An air cylinder raises and lowers a sliding arm stage. This part ties its rod to the stage's lower end, and also carries a belt pulley's holder.

Seen from above, with x = 0 on the centre line of the stage's front guide rail and y = 0 on the stage's front face, where that rail is seated:

- the stage covers x = -38 to 30, y = 0 to 20, with M6 threads at (-31, 10), (10, 10) and (23, 10);
- the cylinder's rod comes down at (66, -32), with an M10 x 1.25 end and a nut for each side;
- the pulley holder stands on top, with M5 threads at (55.5, 11) and (55.5, 35), and reaches back to y = 45;
- another arm slides past behind, with its face at y = 48.

The rod pushes or pulls with up to 480 N, and the belt pulls the holder up with up to 550 N. One a product, 200 a year.

The rod stands off to the side and in front of the stage, so the plate works as a bracket in bending and twist. Where it leaves the stage, near x = 32, it is 45 mm wide. With 10 mm of thickness the section modulus is 750 mm³, and 480 N x 34 mm from the rod with 550 N x 23.5 mm from the belt gives 39 MPa. The rod also acts 54.5 mm in front of the middle of this section, and its twist of 26 N m adds 20 MPa of shear. Together that is about 53 MPa, where S235 yields at 235 MPa.

Strength would allow aluminium, but it would flex three times as much, and this flex adds to the arm's movement at each stroke. I take S235 plate.

The outline follows the three joints: a strip under the stage, a tab forward to the rod and a tab back under the pulley holder. The rear edge stops at y = 45, 3 mm from the passing arm, and the unused rear corner is cut off. The inner corner beside the stage has R6. All holes go straight through: 6.6, 5.5 and 11 mm. A laser cuts the outline, and a jig places the holes.

The model, in CadQuery:

```python
"""Sole plate."""

import cadquery as cq

CLEARANCE = {3: 3.4, 4: 4.5, 5: 5.5, 6: 6.6, 8: 9, 10: 11, 16: 17.5}
BLOCKS = {20: (77.5, 44, 30, 6, 36, 32), 15: (61.4, 34, 28, 5, 26, 26)}  # HGH-CA block: length, width, height over the rail's seat, thread depth, holes along, across
ROD_END = 10
RAM = (66, -4)
STAGE_LEFT = -38
STAGE_T = 20
SOLE_T = 10
LOOP_X, LOOP_Y = 55.5, 23  # the belt's middle, from the front rail's seat

STAGE_HOLES = [(-31, STAGE_T / 2), (23, STAGE_T / 2)]
SOLE_HOLES = STAGE_HOLES + [(10, STAGE_T / 2)]
YOKE_HOLES = [(0, -12), (0, 12)]

plate = (
    cq.Workplane("XY")
    .polyline([(STAGE_LEFT, 0), (32, 0), (32, -48), (86, -48), (86, 45), (0, 45), (STAGE_LEFT, STAGE_T)])
    .close()
    .extrude(-SOLE_T)
    .edges("|Z and (not (<X or >X or <Y))")
    .fillet(6)
    .edges("|Z and (<X or >X or <Y)")
    .fillet(2)
)

result = (
    plate.faces(">Z")
    .workplane(origin=(0, 0, 0))
    .pushPoints(SOLE_HOLES)
    .hole(CLEARANCE[6])
    .faces(">Z")
    .workplane(origin=(0, 0, 0))
    .pushPoints([(LOOP_X, LOOP_Y + y) for _, y in YOKE_HOLES])
    .hole(CLEARANCE[5])
    .faces(">Z")
    .workplane(origin=(0, 0, 0))
    .pushPoints([(RAM[0], RAM[1] - BLOCKS[15][2])])
    .hole(CLEARANCE[ROD_END])
)
```
